Behind each of eight drawers, three copper blades carry up to 160 A at 400 V through a steel wall into the cable way. This part holds and insulates them: 1,600 a year.

Datum: the wall's outer face and the middle blade's axis. x points outward, y rearward, z up.

- Blades: 10 x 20, at z -37, 0 and 37, each with a 5 mm cross hole at x 20. Inside the wall each turns forward at x -52 and ends at y -42. The drawer pushes each rearward with about 20 N, 52 mm inside the wall.
- Wall: 1.5 thick, window y -44 to 14, z -52 to 52. Two teeth on its front edge, at z ±18.5, end at y -38. Screw hole at y 21.5, z 0.
- Control wires pass at y -35, z 58, where the wall is notched.
- A cover's sprung tabs, 12 x 1.6, grip a 4 mm flange at y -4, z ±18.5.

Clearance 8 mm, creepage 14. Room: z -62 to 68, 35 mm inside the wall, and outside it rearward to a screen at y 30.

The window's edge is only 5 mm from the outer blades, less than the 8 mm of air they need, so the insulation has to follow the copper through the wall. I mould the block round all three blades in flame-retardant, glass-filled polyamide. At 1,600 a year a mould is worth having.

A 4 mm flange covers the window. From it a collar with walls of 3.5 to 4 mm runs along each blade, 20 mm inward and 30 outward. Inside, the path from bare copper to steel is then over 18 mm. The plastic also fills each blade's cross hole, so a blade can't slide when the drawer or a cable pulls at it.

Two hooks slide 3 mm forward behind the wall's teeth, and a single screw at the rear keeps them there. Openings in the flange behind the hooks let the mould form them without a slide. The collars' front sides do need slides, because the blades' inner ends turn forward and bar the mould's straight pull there. One slide between the flange and each blade's turned end must draw about 40 mm forward before the block can be ejected. Two slots take the cover's tabs, and a bush with a 9 mm bore keeps the control wires off the sheet's edge.

The model, in CadQuery:

```python
"""Outgoing block. Moulded round three blades and through their holes, and hooked and screwed over the right wall's window. The origin lies on the middle blade."""

import math

import cadquery as cq

CELL_BAY = 575
THICK, THIN = 2, 1.5  # sheet; the inside radius of a bend is one thickness
SMALL_CLEAR = 5.5
WALL, DRAFT = 2.5, 1  # of mouldings and die castings
STRUT_REACH = 45.5
BAR = 10
CELL = CELL_BAY - 2 * STRUT_REACH  # outside width of the drawers' cell; the wall's outer face lies at half of it
CELL_Y = (15, 462)
COVER_TAB = 12
TAB_SLOT = (COVER_TAB + 0.2, THICK + 0.4)
CLAMP_HEIGHT = 20
OUT_Z = (35, 72, 109)
OUT_BEND_Y = 432
OUT_WINDOW, OUT_SCREWS = ((388, 446), (20, 124)), [(453.5, OUT_Z[1])]
OUT_HOOK, OUT_HOOK_Y = (3, 8), 394  # the block's two hooks reach behind teeth of the wall, which end here
OUT_FLANGE, OUT_COLLAR, BLADE_HOLES = 4, (-20, 34), [(5, 262), (8.4, 309)]  # the blade's holes: diameter, and x from the cell's middle
HOOD_Y = -4
BUSH_AT, BUSH, BUSH_BORE = (397, 130), 13, 9  # in the outgoing block, for the control wires


def plane_at(x):
    return cq.Workplane("YZ", origin=(x, 0, 0))


def flare(length, draft):
    """What a side with this draft (degrees) gains over the length."""
    return length * math.tan(math.radians(draft))


def both(size, middle=0):
    return middle - size / 2, middle + size / 2


def grid(us, vs):
    return [(u, v) for u in us for v in vs]


def out_hooks(aside):
    return grid([OUT_HOOK_Y - OUT_BEND_Y + aside], both(OUT_Z[1] - OUT_Z[0]))


y0, z0 = OUT_BEND_Y, OUT_Z[1]
blades, bush, (key, key_x) = grid([0], [z - z0 for z in OUT_Z]), [(BUSH_AT[0] - y0, BUSH_AT[1] - z0)], BLADE_HOLES[0]
y, z = (OUT_WINDOW[0][0] - 4, CELL_Y[1] - OUT_HOOK[0]), (OUT_WINDOW[1][0] - 5, BUSH_AT[1] + BUSH / 2 + 3)
lip = -THIN - 0.2, -THIN - 0.2 - WALL

# Flange
part = (
    plane_at(0)
    .center(sum(y) / 2 - y0, sum(z) / 2 - z0)
    .rect(y[1] - y[0], z[1] - z[0])
    .extrude(OUT_FLANGE, taper=DRAFT)
    .edges("not #X")
    .fillet(4)
)

# Collars round the blades, with rounded roots, and bosses for the bush
for start, end in zip((0, OUT_FLANGE), OUT_COLLAR):
    collars = (
        plane_at(start)
        .pushPoints(blades)
        .rect(BAR + 8, CLAMP_HEIGHT + 8)
        .extrude(end - start, taper=DRAFT)
        .edges("not #X")
        .fillet(3)
    )
    reach_y, reach_z = BAR / 2 + 5, OUT_Z[2] - z0 + CLAMP_HEIGHT / 2 + 5
    roots = cq.selectors.BoxSelector((start - 0.01, -reach_y, -reach_z), (start + 0.01, reach_y, reach_z))
    part = part.union(collars).edges(roots).fillet(1)
    part = part.union(plane_at(start).pushPoints(bush).circle(BUSH / 2).extrude(end / 3 - start, taper=0.5))

# Blade openings, crossed by pins through the blades' holes
part = part.cut(
    plane_at(OUT_COLLAR[0]).pushPoints(blades).rect(BAR, CLAMP_HEIGHT).extrude(OUT_COLLAR[1] - OUT_COLLAR[0])
)
part = part.union(
    cq.Workplane("XZ")
    .pushPoints([(key_x - CELL / 2, at) for _, at in blades])
    .circle(key / 2)
    .extrude(BAR / 2, both=True)
)

# Bush bore, narrowest at the flange's back
for end in OUT_COLLAR:
    part = part.cut(
        plane_at(end / 3)
        .pushPoints(bush)
        .circle(BUSH_BORE / 2 + flare(abs(end / 3), 0.5))
        .extrude(-end / 3, taper=0.5)
    )

# Screw hole
part = part.cut(
    plane_at(OUT_FLANGE)
    .pushPoints([(u - y0, v - z0) for u, v in OUT_SCREWS])
    .circle(SMALL_CLEAR / 2 + flare(OUT_FLANGE, DRAFT))
    .extrude(-OUT_FLANGE, taper=DRAFT)
)

# Hooks, their lips, and the openings in the flange over the lips
part = part.union(
    plane_at(0).pushPoints(out_hooks(OUT_HOOK[0] / 2 + 0.2)).rect(*OUT_HOOK).extrude(lip[1], taper=0.5)
)
part = part.union(
    plane_at(lip[0])
    .pushPoints(out_hooks(0.7 - OUT_HOOK[0] / 2))
    .rect(OUT_HOOK[0] + 1, OUT_HOOK[1] - 1)
    .extrude(lip[1] - lip[0])
)
gain = 2 * flare(OUT_FLANGE, 0.5)
part = part.cut(
    plane_at(OUT_FLANGE)
    .pushPoints(out_hooks(0.2 - OUT_HOOK[0] / 2))
    .rect(OUT_HOOK[0] + gain, OUT_HOOK[1] + gain)
    .extrude(-OUT_FLANGE, taper=0.5)
)

# Slots for the cover's tabs
gain = 2 * flare(OUT_FLANGE, DRAFT)
part = part.cut(
    plane_at(OUT_FLANGE)
    .pushPoints(grid([HOOD_Y], both(OUT_Z[1] - OUT_Z[0])))
    .rect(TAB_SLOT[0] + gain, THICK + gain)
    .extrude(-OUT_FLANGE, taper=DRAFT)
)

result = part
```
